Cold refrigerant vapour, down to -10 °C, returns through this pipe from a fixed accumulator to a compressor that shakes on rubber mounts, most of all when it starts and stops. The compressor's stub opens to the left with a 10.1 mm bore; from its mouth, the accumulator's downward socket of the same bore lies 10 mm to the left and 285 mm up in the same upright plane, and a clip holds the pipe 136 mm below that socket. The compressor's shell comes within 16 mm in front of the plane and another pipe within 20 mm behind it, a 6 mm pipe crosses it 110 mm to the left and 30 mm up, and room to the left ends at 185 mm; the pipe must leave space for 9 mm of lagging and bear 20 bar. We need 1,500 a year.

A direct pipe would be about 295 mm long and would pass the compressor's shaking into its brazed joints. So I send it the long way: 165 mm to the left, up 110 mm, back to the right and then up to the accumulator. That doubles the length to about 595 mm and spreads the movement over three long arms. Its fatigue life still has to be tested.

The loop stays in one plane, because with lagging the pipe is 28 mm thick and the gap between shell and rear pipe is only 36 mm. The crossing pipe passes through the loop, 13 mm clear of the lagging.

Soft copper of 10 x 0.9 mm bends and brazes easily. At 20 bar its wall sees 2 x 8.2 / 1.8 = 9 MPa. All three bends have a 20 mm radius, so one tool on a CNC bender makes them. Each end is straight and enters its socket by 8 mm for brazing.

The part in build123d (millimetres):

```python
"""Suction line, placed as in the cabinet.

The origin is on the floor, under the middle of the cabinet's front; X points right, Y to the back, Z up.
The mouth of the compressor's stub is at (60, 399, 80).
"""

from build123d import *

COIL_OUT = 50
RISER_Y = 399
ACCUMULATOR_Z = 365
SUCTION_AT = Vector(68, RISER_Y, 80)
LOOP_X = -105
LOOP_Z = 190
SUCTION_LINE = (10, 0.9, 20, [SUCTION_AT, (LOOP_X, RISER_Y, SUCTION_AT.Z), (LOOP_X, RISER_Y, LOOP_Z), (COIL_OUT, RISER_Y, LOOP_Z), (COIL_OUT, RISER_Y, ACCUMULATOR_Z + 8)])


def swept(d, wall, path):
    with BuildPart() as part:
        with BuildSketch(Plane(path @ 0, z_dir=path % 0)):
            Circle(d / 2)
            Circle(d / 2 - wall, mode=Mode.SUBTRACT)
        sweep(path=path)
    return part.part


def pipe(d, wall, radius, corners):
    with BuildLine() as path:
        FilletPolyline(*corners, radius=radius)
    return swept(d, wall, path.wire())


result = pipe(*SUCTION_LINE)
```
